- Carries the right front wheel and door of a toy car on two parallel bars, which swing both outward as the toy becomes a robot.
- Datum: the wheel's axis; x is measured outward from the car's centre plane.
- Bars: undersides 6.2 mm above the axis. They turn on upright steel pins Ø2 at x 30.9, 22.9 mm behind, and x 27, 33 mm behind; the pins end 2.9 mm above the axis.
- Wheel: tyre Ø34, x 32 to 45, hub face at x 35.3. Its Ø2 headed pin comes from inside, is fixed in the hub and turns with it.
- Door: two screw bosses facing inward at x 37, 26 and 36 mm behind, 1.4 mm below the axis.
- Closed stops on the car: a ledge 7.5 mm below the axis and a buffer at x 25.7, 14.6 to 18.6 mm ahead.
- Load: a 10 N knock on the wheel.
- 200,000 a year.

Once it has swung outward this piece is in view, so it should look finished on both sides. I make it a shallow drum round the tyre, moulded in white ABS, with 0.7 to 0.9 mm of air over the tread.

The wheel's pin runs in a 2.2 mm bore 6.6 mm long, which keeps the wheel upright. Its head sits in a hexagonal recess on the inner side.

Behind the drum a 1.4 mm plate takes the door's screws, and a shelf 4.2 mm deep takes both bar pins, pressed 3.1 mm into it. A knock of 10 N acts about 29 mm from the middle of these pins, which are 10.8 mm apart, so one of them may be pulled with 27 N plus its 5 N share of the knock, 32 N in all. Their knurls must hold that, and I will test it.

The drum is cut off almost flat, 7.6 mm below the axis at its outer edge and, with the mould's draft, 7.5 mm at its inner edge, which sits on the ledge. Ribs on the inner face stiffen it, and the front one meets the buffer.

The model, in CadQuery:

```python
"""Right wheel carrier.

The origin lies in the car's centre plane, 18.8 mm below the wheel's axis; +y points to the rear and +z up.
The left carrier is built first, on +x, and mirrored to the right, on -x."""

import math
import cadquery as cq

DRAFT = 1
RIB_DRAFT = 0.6
PLAY = 0.2
FILLET, ROOT = 0.7, 0.4  # inside corners between walls, and at the roots of ribs and bosses
CLEAR = 2.6
PIN_RUN = 2.2
PIN_PRESS = 1.97
MIDDLE_PIN = 11
END_PLAY = 0.1
FRONT_AXLE = (0, 18.8)
SHOULDER, GUIDE_PIVOT, ARM_LINK = (24.4, -20.1), (20.5, -10), (6.5, 43)
ARM_BAR_Z = 25
GUIDE_BAR_Z = 29.8
GUIDE_THICK = 2.8
GUIDE_TOP = GUIDE_BAR_Z + GUIDE_THICK
PIN_FLOOR = GUIDE_TOP + END_PLAY - MIDDLE_PIN
TYRE_X = 32
RIM_HUB_Z = 3.3
JOURNAL = 5
DRUM_X, DRUM_R, DRUM_FOOT, SOCKET = (28.5, 41), 19.2, 11.2, (25, 12, 7.6)
DOOR_SCREWS, DOOR_PLATE_X = [(26, 17.4), (36, 17.4)], (35.6, 37)
CARRIER_RIBS, CARRIER_FRONT = (11.5, 15.6, 19.7), (-16.4, -15)


def shifted(point, by):
    return point[0] + by[0], point[1] + by[1]


ELBOW, GUIDE_EYE = shifted(SHOULDER, ARM_LINK), shifted(GUIDE_PIVOT, ARM_LINK)


def oblong(u0, u1, v0, v1):
    return [(u0, v0), (u1, v0), (u1, v1), (u0, v1)]


def hexagon(at, flats):
    radius = flats / math.sqrt(3)
    angles = [math.radians(30 + 60 * k) for k in range(6)]
    return [(at[0] + radius * math.cos(a), at[1] + radius * math.sin(a)) for a in angles]


def grown(outline, by):
    """The counterclockwise outline moved outward."""
    points = [complex(*p) for p in outline]
    out = []
    for k, here in enumerate(points):
        come, go = here - points[k - 1], points[(k + 1) % len(points)] - here
        along = come / abs(come) + go / abs(go)
        here += -2j * by * along / abs(along) ** 2
        out.append((here.real, here.imag))
    return out


def prism(outline, start, end, draft):
    """A prism along x with the outline (y, z), that narrows by its draft from start to end."""
    far = grown(outline, -abs(end - start) * math.tan(math.radians(draft)))
    rims = [
        cq.Wire.makePolygon([cq.Vector(x, y, z) for y, z in points], close=True)
        for points, x in ((outline, start), (far, end))
    ]
    return cq.Solid.makeLoft(rims, True)


def post(d, start, end, draft):
    """A round post on the front axle, of diameter d at start, which narrows by its draft toward end."""
    long = abs(end - start)
    return cq.Solid.makeCone(
        d / 2,
        d / 2 - long * math.tan(math.radians(draft)),
        long,
        cq.Vector(start, *FRONT_AXLE),
        cq.Vector(end - start, 0, 0),
    )


def inside_corners(body, x=None, y=None, z=None, longer=0.0, sharper=60):
    """The body's sharp inside corners that lie wholly at a level, or between two, of each axis that is given."""
    solid = body.solids().val()
    spans = [
        (-math.inf, math.inf) if span is None else span if isinstance(span, tuple) else (span, span)
        for span in (x, y, z)
    ]

    def within(point):
        return all(low - 0.01 < v < high + 0.01 for v, (low, high) in zip(point.toTuple(), spans))

    found = []
    for edge in solid.Edges():
        if edge.Length() <= longer or not all(within(edge.positionAt(t)) for t in (0, 0.25, 0.5, 0.75, 1)):
            continue
        faces = edge.ancestors(solid, "Face").Faces()
        if len(faces) != 2:
            continue
        middle = edge.positionAt(0.5)
        first, second = (face.normalAt(middle) for face in faces)
        # beside an inside corner, square to its bisector, there is material
        if math.degrees(first.getAngle(second)) > sharper and solid.isInside(middle + (first - second) * 0.01):
            found.append(edge)
    return found


def make_left_wheel_carrier():
    inner, outer = DRUM_X
    face, across, flats = SOCKET
    shelf = ARM_BAR_Z - PLAY

    profile = [
        (inner, 0.5),
        (inner, DRUM_R - 1),
        (inner + 0.8, DRUM_R - 0.2),
        (outer, DRUM_R),
        (outer, DRUM_R - 1.3),
        (inner + 1.5, DRUM_R - 1.5),
        (inner + 1.5, 0.5),
    ]
    carrier = (
        cq.Workplane("XZ")
        .polyline([(x, FRONT_AXLE[1] + r) for x, r in profile])
        .close()
        .revolve(360, (0, FRONT_AXLE[1]), (1, FRONT_AXLE[1]))
    )
    carrier = carrier.newObject(inside_corners(carrier)).fillet(FILLET)
    carrier = carrier.cut(cq.Workplane(obj=prism(oblong(-30, 30, -10, DRUM_FOOT), outer, 20, -RIB_DRAFT)))

    # the socket with its ribs, and the wheel's bearing
    ribs = [oblong(CARRIER_FRONT[0], 16.4, z, z + 1.4) for z in CARRIER_RIBS]
    ribs.append(oblong(*CARRIER_FRONT, CARRIER_RIBS[0], CARRIER_RIBS[-1] + 1.4))
    ribs.append(oblong(-3.8, 3.8, CARRIER_RIBS[0], CARRIER_RIBS[1]))
    carrier = carrier.union(
        cq.Workplane().newObject(
            [
                post(across, inner + 0.5, face, DRAFT),
                post(JOURNAL, inner + 1, TYRE_X + RIM_HUB_Z - PLAY, DRAFT),
                *(prism(rib, inner + 0.5, face + 0.8, DRAFT) for rib in ribs),
            ]
        )
    )
    roots = inside_corners(
        carrier, x=inner, y=(CARRIER_FRONT[1] - PLAY, 20), z=(CARRIER_RIBS[0] + 1, 30), longer=2
    ) + inside_corners(carrier, x=inner + 1.5)
    carrier = carrier.newObject(roots).fillet(ROOT)

    # the plate that is screwed to the door, and the shelf for the two bars
    door_plate = (
        cq.Workplane("YZ", origin=(DOOR_PLATE_X[0], 0, 0))
        .polyline([(16.8, DRUM_FOOT), (40, DRUM_FOOT), (40, shelf), (17.7, shelf), (18.5, FRONT_AXLE[1])])
        .close()
        .extrude(DOOR_PLATE_X[1] - DOOR_PLATE_X[0])
        .edges("|X and >Y")
        .fillet(1)
    )
    shelf_outline = [
        (18.2, shelf - 4.2),
        (GUIDE_EYE[1] + 2.8, shelf - 4.2),
        (GUIDE_EYE[1] + 2.8, shelf),
        (17.3, shelf),
    ]
    bar_shelf = cq.Workplane(obj=prism(shelf_outline, 36, GUIDE_EYE[0] - 2.6, RIB_DRAFT)).intersect(
        cq.Workplane("XY", origin=(0, 0, 10))
        .polyline([(40, 10), (40, 40), (20, 40), (20, 30), (28.4, 21.5), (29.4, 10)])
        .close()
        .extrude(20)
    )
    carrier = carrier.union(door_plate).union(bar_shelf)
    roots = inside_corners(carrier, x=DOOR_PLATE_X[0], y=(DRUM_R - 1, 40), z=(shelf - 5, shelf), longer=5)
    carrier = carrier.newObject(roots).fillet(ROOT)

    socket = cq.Workplane(obj=prism(hexagon(FRONT_AXLE, flats), face, inner, DRAFT))
    axle_hole = cq.Workplane("YZ", origin=(20, 0, 0)).pushPoints([FRONT_AXLE]).circle(PIN_RUN / 2).extrude(30)
    screw_holes = cq.Workplane("YZ", origin=(30, 0, 0)).pushPoints(DOOR_SCREWS).circle(CLEAR / 2).extrude(10)
    pin_holes = (
        cq.Workplane("XY", origin=(0, 0, PIN_FLOOR))
        .pushPoints([ELBOW, GUIDE_EYE])
        .circle(PIN_PRESS / 2)
        .extrude(30 - PIN_FLOOR)
    )
    return carrier.cut(socket).cut(axle_hole).cut(screw_holes).cut(pin_holes)


result = make_left_wheel_carrier().mirror("YZ")
```
